Each of a prosthetic hand's six driven joints turns in a housing like this, 300 a year. From the joint's axis (x to the fingertip, z to the back of the hand), a 3 mm pin lies at the origin and a 2 mm linkage pin at x = 9.5, both across. The link on the first pin is 12.4 mm wide over its bushes and carries a worm wheel 14.4 mm across. The worm, 8.6 mm across, runs along x at z = 10, between a front bush (7 mm across, 3 long, its face at x = 5) and a rear one (9.47 mm), which rests through a 0.3 mm shim on a step at x = -9. Behind it a 12 mm motor screws in by an M10 x 0.5 nose and clamps the bush. The joint gives 1.4 N m at its peak. M3 screws come up through a nylon floor at z = -4, which is open in front of x = -8.5. The next housing stands 20.5 mm away.

Worm and wheel need their axes true to each other under load, so the housing is one block of 7075 aluminium, milled and anodised. Thread, rear seat, worm room and front seat lie on one axis and are bored from the rear in one clamping. A 5 mm hole in front lets the pressed bush be pushed out.

The slot is 12.5 mm wide, 0.1 mm over the link and its bushes. With 1.75 mm cheeks the housing is 16 mm wide, which leaves room to its neighbour. A window in the slot's roof lets the wheel reach the worm.

The floor carries only 6 mm of the block. Screws in its middle would have a 3 mm lever, and 1.4 N m would pull them with 470 N. A heel, 7 mm wide, runs back to x = -22.5 and lengthens the lever to 11 mm: 127 N on two M3 screws. A third holds the heel. The top edges are chamfered by 5 mm.

The part in build123d (millimetres):

```python
"""Drive housing."""

from build123d import *

PRESS = 0.02  # a seat in metal is so much under its pin or ring
MODULE = 0.6
TEETH = 20
SHIFT = 0.5
WORM_PITCH_D = 7.4
WHEEL_MEAN_D = MODULE * (TEETH + 2 * SHIFT)
WORM_Z = (WORM_PITCH_D + WHEEL_MEAN_D) / 2
LUG_W = 11.6
SIDE_PLAY = 0.1
AXLE_D = 3
PIN_D = 2
BUSH_FLANGE = (5.6, 0.4)
FRONT_BUSH = (7, 3)
REAR_BUSH = (9.5, 2.3)
FRONT_SEAT_X, REAR_SEAT_X = 5, -9
HOUSING_W, HOUSING_SLOT, HOUSING_CHAMFER = 16, LUG_W + 2 * BUSH_FLANGE[1] + SIDE_PLAY, 5
HOUSING_REAR, HOUSING_BLOCK, HOUSING_FRONT = -14.5, -8.5, 9.5
HOUSING_BOTTOM, HOUSING_CEILING, HOUSING_TOP = -4, 5.5, 16.4
HOUSING_BROW_X, HOUSING_BROW, NOSE_R = -4, 15, 2.7
WINDOW_TOP, SLOT_CORNER, WORM_ROOM_D = 6.6, 1.6, 8.8
HEEL_END, HEEL_W, HEEL_TOP, HEEL_ROOT = -22.5, 7, 0.4, 2.6  # the heel takes the joint's moment into the palm
FEET = [(-11.5, -4.8), (-11.5, 4.8), (-19.7, 0)]
FOOT_D = 3
FOOT_THREAD = 5.4
FOOT_HOLE = 7.4
MOTOR_NOSE_D = 10
MOTOR_TAP = 3.7
GROUND_LINK = 9.5


def across(x, z, y=0):
    """A place on a joint's pin, whose Z lies along Y."""
    return Pos(x, y, z) * Rot(-90, 0, 0)


def rod(d, length, place=Location(), start=0):
    """A round bar along the Z of a place."""
    return Solid.make_cylinder(d / 2, length).moved(place * Pos(0, 0, start))


def cut(*shapes):
    add(list(shapes), mode=Mode.SUBTRACT)


def turned(profile, axis=Axis.Z):
    """A solid of revolution from (diameter, position along the axis)."""
    with BuildPart() as part:
        with BuildSketch(Plane.XZ):
            with BuildLine():
                Polyline([(d / 2, s) if axis == Axis.Z else (s, d / 2) for d, s in profile], close=True)
            make_face()
        revolve(axis=axis)
    return part.part


def on_worm(x):
    """A place on the worm's axis in a housing; its Z points away from the motor."""
    return Pos(x, 0, WORM_Z) * Rot(0, 90, 0)


def housing_side():
    """The side outline of a drive housing, from its rear foot round the nose."""
    return [(HOUSING_REAR, HOUSING_BOTTOM), (5, HOUSING_BOTTOM), (GROUND_LINK + 1, -NOSE_R), (GROUND_LINK + NOSE_R, -1), (GROUND_LINK + NOSE_R, 1.5),
            (HOUSING_FRONT + 1.5, HOUSING_CEILING), (HOUSING_FRONT, HOUSING_BROW - 1), (HOUSING_FRONT - 1, HOUSING_BROW), (HOUSING_BROW_X, HOUSING_TOP), (HOUSING_REAR, HOUSING_TOP)]


with BuildPart() as housing:
    with BuildSketch(Plane.XZ):
        Polygon(*housing_side(), (HOUSING_REAR, HEEL_TOP), (HEEL_END, HEEL_TOP), (HEEL_END, HOUSING_BOTTOM), align=None)
    extrude(amount=HOUSING_W / 2, both=True)
    with BuildSketch(Plane.YZ.offset(HEEL_END)) as section:
        with Locations((0, HOUSING_BOTTOM)):
            Rectangle(HOUSING_W, HOUSING_TOP - HOUSING_BOTTOM, align=(Align.CENTER, Align.MIN))
        chamfer(section.vertices().group_by(Axis.Y)[-1], HOUSING_CHAMFER)
    extrude(amount=GROUND_LINK + NOSE_R - HEEL_END, mode=Mode.INTERSECT)
    with BuildSketch(Plane.XY.offset(HOUSING_BOTTOM)):
        with Locations(*[(HOUSING_REAR - 10, side * (HEEL_W / 2 + 10)) for side in (1, -1)]):
            RectangleRounded(20, 20, HEEL_ROOT)
    extrude(amount=HEEL_TOP - HOUSING_BOTTOM, mode=Mode.SUBTRACT)
    # Slot for the link, and the window through which the wheel reaches the worm
    for end, top in ((20, HOUSING_CEILING), (FRONT_SEAT_X, WINDOW_TOP)):
        with BuildSketch(Plane.XY.offset(HOUSING_BOTTOM)):
            with Locations((HOUSING_BLOCK, 0)):
                RectangleRounded(end - HOUSING_BLOCK, HOUSING_SLOT, SLOT_CORNER, align=(Align.MIN, Align.CENTER))
        extrude(amount=top - HOUSING_BOTTOM, mode=Mode.SUBTRACT)
    # Motor thread M10 x 0.5, rear seat, room for the worm, front seat, and a hole to push the bush out
    thread_end, floor = HOUSING_REAR + MOTOR_TAP, FRONT_SEAT_X + FRONT_BUSH[1]
    cut(turned([(0, HOUSING_REAR), (MOTOR_NOSE_D, HOUSING_REAR), (MOTOR_NOSE_D, thread_end), (REAR_BUSH[0], thread_end), (REAR_BUSH[0], REAR_SEAT_X),
                (WORM_ROOM_D, REAR_SEAT_X), (WORM_ROOM_D, FRONT_SEAT_X), (FRONT_BUSH[0], FRONT_SEAT_X), (FRONT_BUSH[0], floor), (5, floor), (5, 14), (0, 14)]).moved(on_worm(0)))
    cut(rod(AXLE_D - PRESS, 20, across(0, 0, -10)), rod(PIN_D - PRESS, 20, across(GROUND_LINK, 0, -10)))
    for foot in FEET:
        cut(rod(FOOT_D, FOOT_THREAD, Pos(*foot, HOUSING_BOTTOM)), rod(2.5, FOOT_HOLE, Pos(*foot, HOUSING_BOTTOM)))  # M3

result = housing.part
```
